The foot of a robot arm holds the first joint's drive and passes 100 N m of tilt and 100 N m of twist to a flat plate, indoors; 1,000 are needed a year. Heights are from the plate, angles from the socket side. The plate has M5 threads on a 110 mm circle at 60° to 300° in 60° steps, and 4 mm dowels, 3 mm proud, on 92 mm at 90° and 270°. The drive enters from above. Its 79.5 mm body hangs down to height 39. Its 82.96 mm spigot spans 112 to 123, with ten radial M4 threads at 117.2, every 30° from 45°, and a 3 mm pin at 210°, height 120.7. Above 112 a band of 92 mm bore and 94 mm outside surrounds the joint. A 60 × 38 mm socket panel centred at height 26 has M3 screws at ±22 and ±14.5 mm; the nuts behind it, 20 and 15 mm across flats, sit 13.5 mm either side.

A hollow body with a foot and a side face suits gravity die casting in A356 at this volume. One sand core forms the inside and the underside, a second the socket face. The 94 mm tube continues the band's outside. Its 4.5 mm wall gives the panel's M3 screws 4 mm of thread.

Above height 112 the wall steps in to a machined collar, 90 mm outside and 83 mm in the bore. It slides over the spigot and stays 1 mm inside the band. Ten countersunk holes and a notch for the pin match the drive. With both moments at once the collar sees less than 15 MPa, even with the screw heads counted as cut right through.

The foot is 126 mm across, with five countersunk M5 holes; the socket boss takes the sixth place. One dowel enters a hole and the other a slot pointing at it, so their spacing need not be exact. A 53 × 26 mm window passes both nuts.

CAD program (CadQuery, mm):

```python
"""Base."""

import math
import cadquery as cq

CLEAR = {4: 4.5, 5: 5.5}
SUNK_HEAD = 2.24  # ISO 10642, times the thread
LEAD_IN = 0.4
TIGHT = 0.02

# The large size of joint module
D = 94  # over the band
COLLAR = 11
SCREW = 4  # radial screws
SCREW_Z = 5.2  # from the link's edge
SCREW_STEP = 30  # degrees

BAND_T = 1
BAND_PLAY = 1
FIRST_SCREW = 45  # none nearer to 0, where the arm's other links bend into the driver's way
PIN_ANGLE = 210
NOTCH_WIDTH, NOTCH_DEPTH = 3.1, 4.2
WALL = 3.5
BASE_HEIGHT = 112

COLLAR_R = D / 2 - BAND_T - BAND_PLAY
BORE_R = COLLAR_R - WALL
SCREW_ANGLES = range(FIRST_SCREW, 361 - FIRST_SCREW, SCREW_STEP)

FOOT_D, FOOT_RIM, FOOT_ROOT, BASE_WALL = 126, 4.5, 5.3, 4.5
FOOT_CIRCLE, FOOT_ANGLES, FOOT_HEAD = 110, range(60, 360, 60), 4.8
FOOT_DOWEL = (4, 8)
FOOT_DOWEL_CIRCLE = 92
FOOT_DOWEL_DEPTH = 3.5
FOOT_SLOT_PLAY = 0.4  # one dowel locates the foot in a hole, the other clocks it in a slot
BOSS_FACE, BOSS_WIDTH, BOSS_TOP = 51, 64, 49
PANEL_Z = 26
PANEL_WINDOW = (53, 26)
WINDOW_CORNER = 12
PANEL_SCREWS = [(x, y) for x in (-22, 22) for y in (-14.5, 14.5)]


def polar(r, angle):
    return r * math.cos(math.radians(angle)), r * math.sin(math.radians(angle))


def round_piece(points):
    """A round piece from (radius, z) corners."""
    return cq.Workplane("XZ").polyline(points).close().revolve(360, (0, 0, 0), (0, 1, 0))


def countersink(d, depth):
    """The cutter of a clearance hole for an ISO 10642 screw, with its origin on the top of the head."""
    head, hole = SUNK_HEAD * d / 2, CLEAR[d] / 2
    return round_piece([(0, -depth), (hole, -depth), (hole, hole - head), (head + 0.5, 0.5), (head + 0.5, 3), (0, 3)])


def base_body(wall):
    r = D / 2 - wall
    foot = [(r, 0)] if wall else [(FOOT_D / 2, 0), (FOOT_D / 2, FOOT_RIM - 1), (FOOT_D / 2 - 1, FOOT_RIM), (r + 1.5, FOOT_ROOT), (r, FOOT_ROOT + 2)]
    body = round_piece([(0, 0), *foot, (r, BASE_HEIGHT), (0, BASE_HEIGHT)]).rotate((0, 0, 0), (0, 0, 1), 100)
    half, top, low = BOSS_WIDTH / 2 - wall, BOSS_TOP - wall, 0 if wall else 1
    boss = (
        cq.Workplane("YZ")
        .polyline([(-half, low), (half, low), (half, top - 0.5), (0, top + 0.5), (-half, top - 0.5)])
        .close()
        .extrude(BOSS_FACE - wall)
        .edges("|X")
        .edges(">>Z[-2]")
        .fillet(6 - wall)
    )
    return body.union(boss)


def link_collar():
    """The collar that ends a link, with the countersunk holes and the notch for the locating pin"""
    collar = round_piece([(BORE_R, -2), (COLLAR_R, -4.4), (COLLAR_R, COLLAR), (BORE_R + LEAD_IN, COLLAR), (BORE_R, COLLAR - LEAD_IN)])
    cutter = countersink(SCREW, 4.5).rotate((0, 0, 0), (0, 1, 0), 90).translate((COLLAR_R, 0, SCREW_Z))
    for a in SCREW_ANGLES:
        collar = collar.cut(cutter.rotate((0, 0, 0), (0, 0, 1), a))
    notch = cq.Workplane("XY").box(6, NOTCH_WIDTH, 2 * NOTCH_DEPTH).translate((COLLAR_R - 2, 0, COLLAR))
    return collar.cut(notch.rotate((0, 0, 0), (0, 0, 1), PIN_ANGLE))


PANEL = cq.Plane(origin=(BOSS_FACE, 0, PANEL_Z), xDir=(0, 1, 0), normal=(1, 0, 0))
FOOT_HOLES = [polar(FOOT_CIRCLE / 2, a) for a in FOOT_ANGLES]
FOOT_DOWELS = [polar(FOOT_DOWEL_CIRCLE / 2, a) for a in (90, 270)]

# A hollow link with a collar at its port
base = base_body(0).cut(base_body(BASE_WALL))
base = base.union(link_collar().translate((0, 0, BASE_HEIGHT)))

window = cq.Workplane(PANEL).rect(*PANEL_WINDOW).extrude(-BASE_WALL - 1).edges("|X").fillet(WINDOW_CORNER)
panel_holes = cq.Workplane(PANEL).pushPoints(PANEL_SCREWS).circle(3 / 2).extrude(-BASE_WALL - 1)
base = base.cut(window).cut(panel_holes)

foot_cutter = countersink(5, FOOT_ROOT)
for x, y in FOOT_HOLES:
    base = base.cut(foot_cutter.translate((x, y, FOOT_HEAD)))

dowel_d = FOOT_DOWEL[0] + TIGHT
dowel_hole = cq.Workplane("XY").pushPoints(FOOT_DOWELS[:1]).circle(dowel_d / 2).extrude(FOOT_DOWEL_DEPTH)
# It points at the other dowel.
foot_slot = cq.Workplane("XY").pushPoints(FOOT_DOWELS[1:]).slot2D(FOOT_SLOT_PLAY + dowel_d, dowel_d, 90).extrude(FOOT_DOWEL_DEPTH)

result = base.cut(dowel_hole).cut(foot_slot)
```
